In a drone's outrunner motor, this part carries the magnet ring and drives the propeller at up to 2,150 rpm with 34 N m and 510 N of thrust, while cooling air leaves through it. Heights count from the ring's upper end. The ring is 142 mm outside with a bore of 137 mm, and the windings end 10 mm below. The shaft's seat, 26.05 mm across, runs from 8 to 22 mm above, and a 30 mm head follows on it. The propeller hub sits at 22 mm and has four 6.6 mm holes on a 42 mm circle. Its two M6 blade bolts reach down to 12 mm, on opposite sides at 45 mm radius, each midway between two of these holes. The magnets run 0.5 mm from the stator, so ring and shaft must share one axis. 360 a year, in rain and dust.

A 0.5 mm air gap decides how this is made: the spigot for the magnet ring and the bore for the shaft are turned in one chucking, so they share an axis. 6061 bar is strong enough and light.

The spigot is 136.94 mm across and 6 mm long, for bonding into the ring; it ends 4 mm above the windings. The 26 mm bore gives the shaft a 0.05 mm press over 14 mm, and the shaft's head stops the bell from pulling off.

Six spokes, 9 mm wide and 6 to 7 mm thick, join rim and centre. At 62 mm radius, 34 N m puts only about 90 N on each. The windows between them open about 68 cm2 for air, with 5.5 mm corner radii. A window lies under each blade bolt. The hub's holes also fit a quarter turn off, but there the bolts would strike two spokes, which stand up to 0.7 mm too high for them, so the hub goes on with its bolts over windows.

Four M6 threads in the 14 mm thick centre take the hub, so torque goes from ring to propeller without loading the shaft.

The part in build123d (millimetres):

```python
"""Bell. z runs up the motor's axis, towards the propeller; the magnet ring's upper end is at z = 119."""

import math
from build123d import *

LEAD = 0.5  # lead-in chamfers
BELL_D, BELL_RING, BELL_BORE, BELL_SPIGOT = 142, (69, 119), 137, 6
BELL_CEILING, BELL_TOP, BELL_VENT, BELL_SPOKE = 127, 141, (34, 62), 9
SHAFT_SEAT = 26
HUB_PCD = 42
LOW = (Align.CENTER, Align.CENTER, Align.MIN)


def polar(r, degrees):
    return Vector(r * math.cos(math.radians(degrees)), r * math.sin(math.radians(degrees)))


def ring_of(r, count, start=0):
    return [tuple(polar(r, start + 360 * i / count))[:2] for i in range(count)]


HUB_SCREWS = ring_of(HUB_PCD / 2, 4, 45)
BELL_OUT = [(BELL_BORE - 0.06, BELL_RING[1] - BELL_SPIGOT, LEAD), (BELL_BORE - 0.06, BELL_RING[1]), (BELL_D, BELL_RING[1]), (BELL_D, 122), (132, 127), (62, 134), (56, BELL_TOP)]
BELL_IN = [(130, BELL_RING[1] - BELL_SPIGOT), (130, 121), (62, BELL_CEILING), (SHAFT_SEAT, BELL_CEILING, LEAD), (SHAFT_SEAT, BELL_TOP, 0.8)]


def broken(side, way):
    """One side of a turned section as (radius, length) points with its chamfers; way is 1 outside, -1 inside."""
    points = [Vector(p[0] / 2, p[1]) for p in side]
    ends = [points[0] - Vector(way, 0), *points, points[-1] - Vector(way, 0)]
    out = []
    for p, before, here, after in zip(side, ends, points, ends[2:]):
        out += [here + (q - here).normalized() * p[2] for q in (before, after)] if len(p) > 2 else [here]
    return [(v.X, v.Y) for v in out]


def half_section(outside, inside=None, plane=Plane.XZ):
    inner = broken(inside, -1) if inside else [(0, outside[0][1]), (0, outside[-1][1])]
    return plane * Face(Wire.make_polygon(broken(outside, 1) + inner[::-1]))


def bell_vents():
    with BuildSketch() as vents:
        Circle(BELL_VENT[1])
        Circle(BELL_VENT[0], mode=Mode.SUBTRACT)
        with PolarLocations(0, 3, 30, 180):
            Rectangle(BELL_D, BELL_SPOKE, mode=Mode.SUBTRACT)
        fillet(vents.vertices(), 5.5)
    return vents.sketch


with BuildPart() as bell:
    revolve(half_section(BELL_OUT, BELL_IN), Axis.Z)
    extrude(bell_vents(), amount=BELL_TOP, mode=Mode.SUBTRACT)
    with Locations(*HUB_SCREWS):
        Cylinder(3, BELL_TOP, align=LOW, mode=Mode.SUBTRACT)

result = bell.part
```
